The robot's mast is a box section, 60 × 140 mm with 5 mm walls, standing on the deck. It needs a block inside its lower end to tie it down. Rain gets into the column and must never reach the hull below.

Datum is the column's centre at deck level. M6 × 20 screws come up through 10 mm of steel at x ±15, y ±36. M5 × 12 screws come in through the two narrow faces at x ±9, 12 mm up. A 6 mm cable rises through the centre, sealed by an M20 × 1.5 gland on top of the block. Drain holes of 8 mm in the column are centred 28 mm up.

The raised head may be pushed sideways: 117 N m at the deck. The section's bore varies from lot to lot. Sixty a year.

Water must leave by the drains, so the block's top has to lie above their lower edge at 24 mm. I make it 26 mm high. Only the gland's hole goes right through; the four M6 holes are blind, 16 mm deep, and take 10 mm of screw. Some water still creeps down the play beside the block, and the deck under it has a 16 mm hole for the cable and 6.6 mm holes for the screws. So the block is bedded on the deck in sealant, all round each of these holes.

The block is milled from 6061 flat bar. It is 49.4 mm wide, with 0.3 mm play each side in a 50 mm bore; for a narrower lot the width is milled down too, to keep that play. Its 130 mm length is milled to suit each lot of section, because the M5 screws clamp the narrow walls against its ends.

Pushed across its narrow side, the column tips about its edge. The far M6 screws then carry about 117 / (2 × 0.045) = 1.3 kN each, or 7 MPa of shear over 10 mm of thread. The M5 holes run 13 mm into the ends and stop well short of the M6 holes.

The model, in FreeCAD:

```python
"""Column foot."""

import FreeCAD as App
import Part
from FreeCAD import Vector

PANEL_THREAD = 20  # M20 x 1.5, for glands and all panel devices
COLUMN = (60, 140)
COLUMN_WALL = 5
FOOT_SCREWS, FOOT_SCREW_Z, COLUMN_CABLE = [(a * 15, b * 36) for a in (-1, 1) for b in (-1, 1)], 12, (0, 0)

COLUMN_SCREWS = [(Vector(x, s * COLUMN[1] / 2, FOOT_SCREW_Z), Vector(0, s, 0)) for s in (-1, 1) for x in (-9, 9)]
COLUMN_FOOT_H = 26


def make_column_foot():  # its length is milled to suit each lot of box section; only the gland's hole goes through
    width = COLUMN[0] - 2 * COLUMN_WALL - 0.6
    length = COLUMN[1] - 2 * COLUMN_WALL
    foot = Part.makeBox(width, length, COLUMN_FOOT_H, Vector(-width / 2, -length / 2, 0))
    foot = foot.makeFillet(4, [e for e in foot.Edges if abs(e.BoundBox.ZLength - COLUMN_FOOT_H) < 0.01])

    holes = [Part.makeCylinder(6 / 2, 16, Vector(x, y, 0)) for x, y in FOOT_SCREWS]
    holes.append(Part.makeCylinder(PANEL_THREAD / 2, COLUMN_FOOT_H + 2, Vector(*COLUMN_CABLE, -1)))
    holes += [Part.makeCylinder(5 / 2, COLUMN_WALL + 13, origin, -z) for origin, z in COLUMN_SCREWS]
    return foot.cut(holes)


result = make_column_foot()
Part.show(result)
```
